Chamber air in a dry cabinet loses its water on this part, which frosts, thaws and drips. It hangs in a well on the upright face of a 40 mm square cold block. Build rate: 1,000 a year.

From the centre of the block's face:

- Two M4 screws come through from behind, 26 mm to the left and right. They end 5 mm past the face and pull with 405 N each.
- The well's wall lies 2 mm behind the face. A soft seal must be pressed against it round the block's 41.4 mm opening and the screws' 4.9 mm holes.
- The well is 84 mm wide and reaches 70 mm out from the face.
- The drain is 20 mm out. A 30° funnel rises round it from 52 mm below centre.
- A 40 mm fan blows down from above; its screws end 42 mm above centre.

Expect −9 °C and some 62 g of water a week, all of which must reach the drain.

Melt should run off by itself and fall near the drain, so the fins stand upright and end 20 mm out, in line with it. The lower end is sawn at 20°. Its edge falls from the base toward the tips, and water drips there instead of creeping back to the wall.

Aluminium conducts well and extrudes with its fins in one piece. Sawing and two tapped holes finish it.

The four fins are 2 mm thick and 15 mm high. They all stand within the block's 40 mm width, so heat has a short way to it. The 7 mm gaps leave room for frost and for the fan's air.

The base is 50 mm high and 66 mm wide, to press the seal round the opening and both screws. Its lower corners still clear the funnel by about 4 mm. At 5 mm thick it takes all of the screws that comes past the face. They bend it over the block's edge with, on average, 405 × 6 / (50 × 5² / 6) = 12 MPa.

CAD program (FreeCAD, mm):

```python
"""Cold sink. The origin is the centre of the block's face; y points up and z out into the well."""

import math

import FreeCAD as App
import Part
from FreeCAD import Vector

FIN_T = 2
COLD_W, COLD_H, COLD_BASE, COLD_FIN_H, COLD_FINS, DRIP = 66, 50, 5, 15, (4.5, 13.5), 20
CLAMP_Y = 26


def finned(width, length, base, fins, height):
    """An extruded sink, its flat face on z = 0 and its fins along y, alike on both sides of its middle."""
    points = [(-width / 2, 0), (-width / 2, base)]
    for x in sorted(s * x for s in (-1, 1) for x in fins):
        points += [
            (x - FIN_T / 2, base),
            (x - FIN_T / 2, base + height),
            (x + FIN_T / 2, base + height),
            (x + FIN_T / 2, base),
        ]
    points += [(width / 2, base), (width / 2, 0)]
    profile = Part.makePolygon([Vector(x, -length / 2, z) for x, z in points + points[:1]])
    sink = Part.Face(profile).extrude(Vector(0, length, 0))
    edges = [e for e in sink.Edges if e.BoundBox.YLength > length / 2 and e.CenterOfMass.z > 1]
    return sink.makeFillet(0.6, edges)


def cold_sink_bar():
    return finned(COLD_W, 2 * COLD_H, COLD_BASE, COLD_FINS, COLD_FIN_H)


# Side view of the length to keep: square at one end, sloped by DRIP at the other
slope = math.tan(math.radians(DRIP))
low, high = -1, COLD_BASE + COLD_FIN_H + 1
side = Part.makePolygon([
    Vector(-COLD_W, -COLD_H / 2 - low * slope, low),
    Vector(-COLD_W, COLD_H / 2, low),
    Vector(-COLD_W, COLD_H / 2, high),
    Vector(-COLD_W, -COLD_H / 2 - high * slope, high),
    Vector(-COLD_W, -COLD_H / 2 - low * slope, low),
])
sink = cold_sink_bar().common(Part.Face(side).extrude(Vector(2 * COLD_W, 0, 0)))

for x in (-CLAMP_Y, CLAMP_Y):
    sink = sink.cut(Part.makeCylinder(2, COLD_BASE, Vector(x, 0, 0)))  # M4

result = sink
Part.show(result)
```
